A worm reducer with its motor, 3.8 kg together, hangs beneath the head of a welding positioner, and this piece joins it to three pillars above. With the reducer's output axis as zero, the reducer has a 55 mm spigot standing 2.5 mm proud and four M6 threads on a 65 mm circle, on the x and y axes. The pillars are 14 mm across with M6 threads in their ends, at (-31.8, -31.8), (31.8, -31.8) and (-20, 33). The reducer's flat face covers the pillar positions from below. Its motor flange rises 12 mm above that face from y = 47 outward, between x = -70 and x = 10. The output reacts with up to 20 Nm, and a 57 mm passage centred at (43.2, 81.2) must stay open. Annual quantity: 400.

Because the reducer covers the pillars' screws, their heads must not stand out below. That sets the thickness: an M6 countersunk head is 3.7 mm deep, so 6 mm plate hides it and keeps solid metal above. The reducer's own four screws go in from the top through 6.6 mm holes.

The blank is 87 mm square, 11 mm beyond the reducer's screws, which leaves 3.5 mm to the motor flange. A 55.3 mm hole takes the spigot loosely. The corner toward the passage is cut off at 45°, since neither a pillar nor a screw sits there.

The 20 Nm reaction spreads over three pillars about 43 mm out, roughly 155 N each, which is little for the plate. S235 is laser-cut, then drilled and countersunk in a jig, and zinc-plated.

CAD program (build123d, mm):

```python
"""Reducer mount."""

import math
from build123d import *

WELD_GAP = 0.3
CLEAR = {3: 3.4, 4: 4.5, 5: 5.5, 6: 6.6, 8: 9}
SINK = 2.24  # countersunk head, in diameters
PILLAR_CIRCLE = 90
HIDDEN_PILLAR = (-20, 33)
MOUNT_T = 6
MOUNT_EDGE = 11
REDUCER_SPIGOT = 55
REDUCER_PCD = 65


def polar(radius, angle):
    return radius * math.cos(math.radians(angle)), radius * math.sin(math.radians(angle))


def circle_of(diameter, count, start=0):
    return [polar(diameter / 2, start + k * 360 / count) for k in range(count)]


def facing(point, direction):
    return Location(Plane(point, z_dir=direction))


PILLARS = [polar(PILLAR_CIRCLE / 2, 225), polar(PILLAR_CIRCLE / 2, 315), HIDDEN_PILLAR]  # from the reducer's output axis
REDUCER_SCREWS = circle_of(REDUCER_PCD, 4)

reach = REDUCER_PCD / 2 + MOUNT_EDGE
with BuildPart() as mount:
    with BuildSketch() as face:
        Rectangle(2 * reach, 2 * reach)
        chamfer(face.vertices().sort_by(Axis((0, 0, 0), (1, 1, 0)))[-1], REDUCER_PCD / 2)
        fillet(face.vertices(), MOUNT_EDGE - 1)
    extrude(amount=MOUNT_T)
    Hole((REDUCER_SPIGOT + WELD_GAP) / 2)
    with Locations(*REDUCER_SCREWS):
        Hole(CLEAR[6] / 2)
    with Locations(*[facing((x, y, 0), (0, 0, -1)) for x, y in PILLARS]):
        CounterSinkHole(CLEAR[6] / 2, SINK * 6 / 2, counter_sink_angle=90)

result = mount.part
```
